This floor of a lifting head closes a robot's mast and passes the chain load, about 8 kN at the drive's peak, from two upright 12 mm cheeks into the walls below. With x forward from the slew axis and heights from the mast's top, the mast spans x −180 to 108 and 125 mm to each side, the cheeks stand flush with its sides, M10 threads wait at x 42 and 84, 68 mm to each side, and 8 mm dowels at x 55, 96 mm to each side. Two sprockets of 92 mm outer radius turn about x 50 at height 100, within 40 mm of the middle; their rear chains descend at x −38.5, within 43 mm of it, a bellows frame needs M6 threads at x 94, 98 mm to each side, and 60 heads are built a year.

The cheeks stand over the mast's side walls, so the chain load goes nearly straight down and the plate is mostly squeezed. I cut it from 15 mm S235, to the mast's own outline.

The sprockets reach down to 8 mm over the mast, below the plate's upper face. A slot 100 mm wide, open to the front and running back to x −62, lets them dip in and lets the rear chains through. It leaves 7 mm beside the chains and about 16 mm behind them. Its inner corners have a 10 mm radius.

Four 11 mm holes take the screws. Two reamed 8.1 mm holes slip over the dowels, so the head returns to its place after removal. The M6 threads hold the bellows. The outline is laser-cut; holes that need accuracy or thread are drilled, reamed and tapped.

CAD program (FreeCAD, mm):

```python
"""Head plate."""

import math

import FreeCAD as App
import Part
from FreeCAD import Vector

CLEAR = {4: 4.5, 5: 5.5, 6: 6.6, 8: 9, 10: 11, 12: 13.5, 16: 17.5}
DOWEL_SLIP = 8.1
MAST_BACK = -180
MAST_W = 250
MAST_R = 10
CHANNEL_X = 108
MAST_Y = MAST_W / 2
HEAD_T = 15
HEAD_WINDOW = (-62, 50)
HEAD_SCREWS = [(42, 68), (42, -68), (84, 68), (84, -68)]
HEAD_DOWELS = [(55, 96), (55, -96)]
BELLOWS_HEAD = [(94, 98), (94, -98)]


def holes(d, z0, z1, spots):
    return [Part.makeCylinder(d / 2, z1 - z0, Vector(x, y, z0)) for x, y in spots]


def outline(points):
    """A polygon; a third number rounds that corner."""
    corners = []
    for i, p in enumerate(points):
        corner = Vector(p[0], p[1], 0)
        if len(p) == 2:
            corners.append([corner])
            continue
        radius = p[2]
        before = points[i - 1]
        after = points[(i + 1) % len(points)]
        u = (Vector(before[0], before[1], 0) - corner).normalize()
        v = (Vector(after[0], after[1], 0) - corner).normalize()
        half = u.getAngle(v) / 2
        setback = radius / math.tan(half)
        middle = (u + v).normalize() * (radius / math.sin(half) - radius)
        corners.append([corner + u * setback, corner + middle, corner + v * setback])

    edges = []
    for i, corner in enumerate(corners):
        edges.append(Part.LineSegment(corners[i - 1][-1], corner[0]).toShape())
        if len(corner) == 3:
            edges.append(Part.Arc(*corner).toShape())
    return Part.Face(Part.Wire(edges))


x, y = HEAD_WINDOW
part = outline([
    (MAST_BACK, -MAST_Y, MAST_R),
    (CHANNEL_X, -MAST_Y, 4),
    (CHANNEL_X, -y),
    (x, -y, 10),
    (x, y, 10),
    (CHANNEL_X, y),
    (CHANNEL_X, MAST_Y, 4),
    (MAST_BACK, MAST_Y, MAST_R),
]).extrude(Vector(0, 0, HEAD_T))
part = part.cut(
    holes(CLEAR[10], 0, HEAD_T, HEAD_SCREWS)
    + holes(DOWEL_SLIP, 0, HEAD_T, HEAD_DOWELS)
    + holes(6, 0, HEAD_T, BELLOWS_HEAD)
)

result = part
Part.show(result)
```
